The shell of a robot's head is made of 3 mm plastic skins, and at two places a crown and a wing panel must be joined edge to edge, with a dark line showing between them. There is 3.2 mm between the panels. Datum: the brow line at mid-depth. The skins' outline there reaches 394 mm fore and aft, ends in noses of 11 mm radius, rises 150 mm in a flat arc and has a lip 23 mm down. Inside, the head's aluminium plate has its top 14 mm above the datum, and lamps hang beneath it as far as 284 mm forward. Two 15 mm square aluminium bars, with an M4 thread in each end, lie on the plate and end at the joint, 152 mm forward and 138 mm aft. Leads cross 142 mm forward and 60 mm aft, about 60 mm up. Four a year, in sun and rain.

If a flat rib fills the gap, its own edge is the dark line, and both skins are bonded to its faces, with 0.1 mm of glue on each. It is laser-cut from 3 mm ASA, the skins' own material, so joint and panels grow alike in the sun.

The outer edge follows the skins' section exactly. The lower edge is cut away for 335 mm each way, level with the top of the plate, so the rib passes over plate and lamps and comes down to the lip only at its two ends.

It also carries the shell: two 5.5 mm holes take M4 screws, with 9 mm washers under their heads, into the ends of the square bars. The usual 4.5 mm holes would be too tight for the sun: they lie 290 mm apart, and with 40 K of warming the ASA grows 0.8 mm more over that length than the aluminium, while the screws would have 0.5 mm of play in all. In the wide holes they have 1.5 mm. They are tightened only lightly, so that the rib can slide under the washers, and a nylon patch on their threads keeps them from working loose. Two large windows lighten it and let the leads through. They leave about 30 mm under the arc and a 30 mm web in the middle.

The part in FreeCAD (millimetres):

```python
"""Crown rib. Its edge is the dark seam between crown and wing.

Drawn flat about z = 0: x runs aft (the robot's y) and y runs up (the robot's z).
The datum, the brow line at mid-depth, lies at x = 12, y = 1193.
"""

import math
import FreeCAD as App
import Part
from FreeCAD import Vector

BATTEN_SCREW_HOLE = 5.5  # for M4 with a 9 mm washer: the wide holes let the plastic grow in the sun
HEAD_Y, BROW_Z, NOSE_R, LIP, DRAFT = 12, 1193, 11, 23, 0.06
RIB_T = 3
WING_HALF, WING_UP = 394, 150
HEAD_PLATE_T, HEAD_BATTENS_Y = 4, (-140, 150)
TILT_Z = 1125
HEAD_BATTEN = 15
KNUCKLE_FOOT = 78
HEAD_PLATE_Z = TILT_Z + KNUCKLE_FOOT


def prism(points, radius):
    """A cutter through the rib: a polygon with round corners."""
    corners = [Vector(x, y, -RIB_T) for x, y in points]
    solid = Part.Face(Part.makePolygon(corners + corners[:1])).extrude(Vector(0, 0, 2 * RIB_T))
    return solid.makeFillet(radius, [e for e in solid.Edges if e.BoundBox.ZLength > RIB_T])


def brow(half, height):
    """From the front edge over the top to the rear: a round nose, a flat arc, a round tail."""
    run = half - NOSE_R
    big = (run**2 + height**2 - NOSE_R**2) / (2 * (height - NOSE_R))
    turn = math.asin(run / (big - NOSE_R))
    nose = [(-run - NOSE_R * math.sin(a), NOSE_R * math.cos(a)) for a in (math.pi / 2 + (turn - math.pi / 2) * k / 3 for k in range(3))]
    arc = [(-big * math.sin(turn * f), height - big + big * math.cos(turn * f)) for f in (1, 0.98, 0.94, 0.86, 0.7, 0.5, 0.25)]
    return [*nose, *arc, (0, height), *[(-y, z) for y, z in (nose + arc)[::-1]]]


def head_section(half, up):
    lip = [(-half - DRAFT * drop, -drop) for drop in (LIP + 8, LIP / 2, 4)]
    points = lip + brow(half, up) + [(-y, z) for y, z in lip[::-1]]
    return [Vector(HEAD_Y + y, BROW_Z + z, -RIB_T / 2) for y, z in points]


def curve(points):
    """The skin's section as a spline."""
    steps = [0.0]
    for p, q in zip(points, points[1:]):
        steps.append(steps[-1] + p.distanceToPoint(q))
    spline = Part.BSplineCurve()
    spline.interpolate(Points=points, PeriodicFlag=False, Parameters=steps)
    return spline.toShape()


def head_batten_holes():
    return [(y, HEAD_PLATE_Z + HEAD_PLATE_T + HEAD_BATTEN / 2) for y in HEAD_BATTENS_Y]


skin = head_section(WING_HALF, WING_UP)
section = Part.Wire([curve(skin), Part.makeLine(skin[-1], skin[0])])
rib = Part.Face(section).extrude(Vector(0, 0, RIB_T))
rib = rib.cut(Part.makeBox(1200, BROW_Z - LIP - 1000, 2 * RIB_T, Vector(-600, 1000, -RIB_T)))

x0, x1, y0, y1 = HEAD_Y - 335, HEAD_Y + 335, 1100, HEAD_PLATE_Z + HEAD_PLATE_T
rib = rib.cut(prism([(x0, y0), (x1, y0), (x1, y1), (x0, y1)], 10))
for s in (-1, 1):
    rib = rib.cut(prism([(HEAD_Y + s * y, z) for y, z in ((15, 1236), (260, 1236), (140, 1296), (15, 1312))], 8))
for x, y in head_batten_holes():
    rib = rib.cut(Part.makeCylinder(BATTEN_SCREW_HOLE / 2, 2 * RIB_T, Vector(x, y, -RIB_T)))

result = rib
Part.show(result)
```
